Below the knee, a pair of elastic knit trousers is gripped by a buckled strap, 25 mm wide, round the shin; its middle lies 137 mm above the ankle's axis. This part keeps the knit at the front of the shin from stretching lengthwise under that strap. A second strap, at the hem, ends 58 mm above the same axis and must stay clear. The part is sewn to the knit and lies under the shin strap, against a bony front, so it must be thin and smooth. It sees only the drag of the strap at each step, and sweat. Five a year are needed.

What is wanted is a line on the knit that doesn't stretch. A strip of polyester webbing gives it with no fittings: 20 mm wide, 1 mm thick and about 110 mm long, hot-cut at both ends.

It runs straight up the front of the shin, 4° off the middle, from 60 to 170 mm above the ankle's axis. The lower end stops 2 mm above the hem strap, so the two don't pile up. The shin strap covers it from about 125 to 150 mm, and the upper end stands 20 mm above that strap, so the knit is held on both sides of it. At 1 mm it adds little under a tight strap on bone. There is no fold or loop in it, since nothing hangs from it.

CAD program (FreeCAD, mm):

```python
"""Shin stay, drawn where it lies on the right leg. z runs up the leg, and the ankle's axis lies at z = 75."""

import math
import FreeCAD as App
import Part
from FreeCAD import Vector

LEFT, RIGHT = 1, -1  # the wearer faces -y
LEG_ROWS = [(110, 108, 186, -45, 43, 0, 2.1), (175, 105, 188, -42, 51, 0, 2.1), (240, 97, 192, -42, 60, 0, 2.1),
            (310, 79, 195, -46, 69, 0, 2.1), (375, 73, 196, -49, 75, 0, 2.1), (430, 69, 192, -52, 73, 0, 2.1),
            (480, 62, 183, -59, 68, 0, 2.1), (530, 53, 178, -71, 68, 0, 2.1), (580, 43, 177, -81, 73, 0, 2.1),
            (630, 30, 178, -89, 79, 0, 2.1), (680, 6, 180, -97, 83, 0, 2.1), (750, -38, 185, -108, 88, 0, 2.2),
            (815, -84, 185, -116, 101, 0, 2.2), (870, -126, 178, -118, 109, 0, 2.3), (930, -158, 164, -113, 104, 0, 2.3)]
NARROW = 20
THIN = 1
sind = lambda a: math.sin(math.radians(a))
cosd = lambda a: math.cos(math.radians(a))


def sided(rows, side):
    return rows if side == LEFT else [(r[0], -r[2], -r[1], *r[3:]) for r in rows]


def row_at(rows, s):
    """The row at station s, on a curve that passes through the rows and never overshoots them."""
    k = min(max(sum(r[0] <= s for r in rows) - 1, 0), len(rows) - 2)
    rate = lambda i: [(q - p) / (rows[i + 1][0] - rows[i][0]) for p, q in zip(rows[i], rows[i + 1])]
    slope = lambda i: [2 * p * q / (p + q) if p * q > 0 else 0 for p, q in zip(rate(max(i - 1, 0)), rate(min(i, len(rows) - 2)))]
    h = rows[k + 1][0] - rows[k][0]
    t = (s - rows[k][0]) / h
    return [(1 + 2 * t) * (1 - t) ** 2 * a + t * (1 - t) ** 2 * h * p + t * t * (3 - 2 * t) * b + t * t * (t - 1) * h * q
            for a, b, p, q in zip(rows[k], rows[k + 1], slope(k), slope(k + 1))]


def skin(rows, s, angle, lift=0.0):
    """The point at station s, so many degrees round from the front (90: toward +x), lifted off the form."""
    _, x0, x1, y0, y1, mid, n = row_at(rows, s)
    u, v = sind(angle), -cosd(angle)
    r = (abs(u) ** n + abs(v) ** n) ** (-1 / n)
    point = Vector((x0 + x1) / 2 + (x1 - x0) / 2 * r * u, mid + r * v * (y1 - mid if v > 0 else mid - y0), s)
    return point + facing(rows, s, angle) * lift if lift else point


def facing(rows, s, angle):
    """The outward normal of the form."""
    return (skin(rows, s, angle + 0.5) - skin(rows, s, angle - 0.5)).cross(skin(rows, s + 1, angle) - skin(rows, s - 1, angle)).normalize()


def slant(axis, way):
    return axis.dot(way) / axis.cross(way).Length


def lying(rows, places, thick):
    """The stops (point, outward normal) of a strap that touches a form at the places (station, angle)."""
    touch = lambda s, a: skin(rows, s, a, thick / 2)
    stops = [(touch(*places[0]), facing(rows, *places[0]))]
    for a, b in zip(places, places[1:]):
        middle = [(p + q) / 2 for p, q in zip(a, b)]
        up, chord = facing(rows, *middle), (touch(*a) + touch(*b)) * 0.5
        stops.append((chord + up * (2 * (touch(*middle) - chord).dot(up)), facing(rows, *b)))
    return stops + [(touch(*places[-1]), stops[-1][1])]


def fold_lines(stops, width):
    """Flat webbing only bends, about straight lines: gives that line at each stop, and the way each leg's face looks."""
    legs = [b[0] - a[0] for a, b in zip(stops, stops[1:])]
    ways = [Vector(leg).normalize() for leg in legs]
    ups = [(stops[0][1] - ways[0] * stops[0][1].dot(ways[0])).normalize()]
    axes = [ups[0].cross(ways[0])]
    for k in range(1, len(legs)):
        before, after, across = ways[k - 1], ways[k], ups[-1].cross(ways[k - 1])
        squared = 1 if k + 1 == len(legs) else 0.7  # the next fold may lean the same way
        choice = [across * cosd(skew) + before * sind(skew) for skew in range(-78, 79)]
        crowding = lambda axis: width * max(abs(slant(axis, before) - slant(axes[-1], before)) / legs[k - 1].Length, abs(slant(axis, after)) / legs[k].Length * squared)
        axis = max(choice, key=lambda axis: abs(after.cross(axis).normalize().dot(stops[k][1])) - 0.0007 * crowding(axis) ** 2 - max(crowding(axis) - 1.2, 0))
        axes.append(axis * math.copysign(1, axis.dot(across)))
        ups.append(after.cross(axes[-1]).normalize())
    return axes + [ups[-1].cross(ways[-1])], ups


def run_of(stops, width, thick):
    """Lays webbing along the stops: gives its stretches, each a list of ribs (point, across, up, half width)."""
    legs = [b[0] - a[0] for a, b in zip(stops, stops[1:])]
    ways = [Vector(leg).normalize() for leg in legs]
    axes, ups = fold_lines(stops, width)

    def room(k, end):
        """How far the fold at one end of leg k may reach along it."""
        free = legs[k].Length - width / 2 * abs(slant(axes[k], ways[k]) - slant(axes[k + 1], ways[k])) - 1.3 * thick
        other = 2 * k + 1 - end
        if 0 < other < len(legs):
            free = free / 2
        return free / math.hypot(1, slant(axes[end], ways[k]))

    last = (stops[0][0], axes[0], ups[0], width / 2)
    stretches = []
    for k in range(1, len(legs)):
        axis, up = axes[k], ups[k - 1]
        turn = math.atan2(-ups[k].dot(axis.cross(up)), ups[k].dot(up)) or 1e-7
        back = min(room(k - 1, k), room(k, k))
        radius, ahead, leans = back / abs(math.tan(turn / 2)), axis.cross(up), [slant(axis, way) for way in ways[k - 1: k + 1]]
        start = stops[k][0] - (ahead + axis * leans[0]) * back
        ribs = []
        for t in (0, 0.25, 0.5, 0.75, 1):
            drift, lean = back * (leans[0] * (2 * t - t * t) + leans[1] * t * t), leans[0] * (1 - t) + leans[1] * t
            at = start + (ahead * math.sin(abs(turn) * t) + up * math.copysign(1 - math.cos(turn * t), turn)) * radius + axis * drift
            ribs.append((at, axis, up * math.cos(turn * t) - ahead * math.sin(turn * t), width / 2 * math.hypot(1, lean)))
        stretches += [[last, ribs[0]], ribs]
        last = ribs[-1]
    stretches.append([last, (stops[-1][0], axes[-1], ups[-1], width / 2)])
    return stretches


def corners(rib, thick):
    at, across, up, half = rib
    return [at + across * (half * i) + up * (thick / 2 * j) for i, j in ((-1, -1), (1, -1), (1, 1), (-1, 1))]


def spline(points):
    curve = Part.BSplineCurve()
    curve.interpolate(Points=list(points), Parameters=[float(i) for i in range(len(points))])
    return curve.toShape()


RIGHT_LEG = sided(LEG_ROWS, RIGHT)
stops = lying(RIGHT_LEG, [(135, 4), (175, 4), (210, 4), (245, 4)], THIN)
width = NARROW
thick = THIN

stretches = run_of(stops, width, thick)
faces = []
for rib in (stretches[0][0], stretches[-1][-1]):
    points = corners(rib, thick)
    faces.append(Part.Face(Part.makePolygon(points + points[:1])))
for ribs in stretches:
    rails = [spline(points) for points in zip(*[corners(rib, thick) for rib in ribs])]
    faces += [Part.makeRuledSurface(rails[k - 1], rails[k]) for k in range(4)]

result = Part.makeSolid(Part.makeShell(faces))
Part.show(result)
```
